A worn broom leaves a sweeper sideways through an arch in the wall of its chamber. This part closes that arch in service.

Side view, in mm: y rearward, z above the road.
- Arch: y = 440 to 704, top at z = 300, upper corners of radius 110, open at the bottom (z = 55). The wall is 12 thick.
- A bearing housing 74 across passes through the part. Its axis moves on an arc of radius 250 about (350, 255), from (544, 98) to (591, 187). With a new broom it works at (562, 123), and it sinks as the broom wears. The arm that carries it, 8 mm thick, swings 2 mm outside the outer face, and covers all but a few mm of the opening above the housing, but not the one below.
- A rubber skirt and its strip are screwed to the outer face with M6 at (475, 68) and (665, 68). The strip, of 3 mm steel, runs on over the wall and is screwed to it at (420, 68) and (720, 68).
- A 6 mm steel tab, joined to the outer face, reaches the wall behind the arch.
- Litter strikes the inner face at up to 8 m/s and must find no ledge.
- 400 a year, left and right.

The inner face must run on from the wall, and the skirt must lie flat across both outside. A plate as thick as the wall, 12 mm, gives both, and offers the M6 screws 12 mm of thread. It is laser-cut from S235 with no bends, so one shape serves either side.

The outline follows the arch 1 mm inside it, 262 mm wide, and runs down to z = 45, where the skirt's screws hold the lower edge.

The slot for the housing is drawn round three points of the arc with a radius of 39 mm. That leaves 2 mm at either end of the travel and at least 0.7 mm in between. It stays closed at the bottom: some 14 mm of plate remain under it, so the two legs are tied together and can't spread.

The door doesn't yet close the arch under the housing. With a new broom the axis works 31 mm from the slot's lower end, so up to 31 + 2 = 33 mm stay open there, and litter can fly out. The arm must get a rubber apron, 2 mm thick, glued to its outer face and reaching 35 mm below its eye. It hangs 2 + 8 = 10 mm off the door, and so passes outside the skirt and its strip, which stand out 5 + 3 = 8 mm.

CAD program (build123d, mm):

```python
"""Broom door."""

import math
from functools import cache
from build123d import *

DECK_T = 12
SKIRT_Y = 570
SKIRT_Z = 68
SIDE_SPOTS = (-150, -95, 95, 150)
ROLLER_PIVOT = (350, 255)
ROLLER_ARM = 250
ROLLER_DROOP = 21
ROLLER_RANGE = (-18, 5.2)
BROOM_ARCH = (440, 704, 300)
BROOM_DOOR_Z = 45
ROLLER_EYE_R = 38


def rounded_outline(corners, plane=Plane.XY, mirrored=False):
    """A face from corners (u, v, radius); mirrored gives both halves about u = 0."""
    corners = [(*c, 0)[:3] for c in corners]
    if mirrored:
        corners = [*corners, *[(-u, v, r) for u, v, r in reversed(corners) if u]]
    edges, ends = [], []
    for before, (u, v, r), after in zip(corners[-1:] + corners, corners, corners[1:] + corners[:1]):
        at = Vector(u, v)
        a, b = (Vector(*before[:2]) - at).normalized(), (Vector(*after[:2]) - at).normalized()
        half = math.radians(a.get_angle(b)) / 2
        if half > math.pi / 2 - 1e-6:
            continue
        ends.append((at + a * r / math.tan(half), at + b * r / math.tan(half), r and at + (a + b).normalized() * (r / math.sin(half) - r)))
    for (start, end, middle), following in zip(ends, ends[1:] + ends[:1]):
        if (end - start).length > 1e-6:
            edges.append(Edge.make_three_point_arc(start, middle, end))
        if (following[0] - end).length > 1e-6:
            edges.append(Edge.make_line(end, following[0]))
    face = Face(Wire(edges))
    return plane * (face if face.normal_at().Z > 0 else -face)


def polar(radius, angle, centre=(0, 0)):
    return (centre[0] + radius * math.cos(math.radians(angle)), centre[1] + radius * math.sin(math.radians(angle)))


def holes(diameter, *points):
    """Round holes in the sketch at hand."""
    with Locations(*points):
        Circle(diameter / 2, mode=Mode.SUBTRACT)


def eyes(*circles):
    """The outline of a lever: a band drawn tight round circles (u, v, radius), listed counter-clockwise."""
    def tangent(a, b):
        angle = math.degrees(math.atan2(b[1] - a[1], b[0] - a[0]) - math.acos((a[2] - b[2]) / math.dist(a[:2], b[:2])))
        return angle, polar(a[2], angle, a), polar(b[2], angle, b)
    lines = [tangent(a, b) for a, b in zip(circles, circles[1:] + circles[:1])]
    edges = [Edge.make_line(start, end) for _, start, end in lines]
    for circle, before, after in zip(circles, lines[-1:] + lines, lines):
        edges.append(Edge.make_three_point_arc(before[2], polar(circle[2], before[0] + (after[0] - before[0]) % 360 / 2, circle), after[1]))
    face = Face(Wire(edges))
    return face if face.normal_at().Z > 0 else -face


def arch(inset, foot):
    front, rear, top = BROOM_ARCH
    return [(front + inset, foot), (front + inset, top - inset, 110 - inset), (rear - inset, top - inset, 110 - inset), (rear - inset, foot)]


@cache
def make_broom_door():
    """Closes the arch in the chamber's wall, through which a worn broom slides off its shaft; the skirt's strip holds its lower edge."""
    with BuildPart() as door:
        with BuildSketch(Plane.YZ):
            add(rounded_outline(arch(1, BROOM_DOOR_Z)))
            way = [polar(ROLLER_ARM, lift - ROLLER_DROOP, ROLLER_PIVOT) for lift in (ROLLER_RANGE[0], sum(ROLLER_RANGE) / 2, ROLLER_RANGE[1])]
            add(eyes(*[(*spot, ROLLER_EYE_R + 1) for spot in way]), mode=Mode.SUBTRACT)
            holes(6, *[(SKIRT_Y + u, SKIRT_Z) for u in SIDE_SPOTS[1:3]])
        extrude(amount=DECK_T)
    return door.part


result = make_broom_door()
```
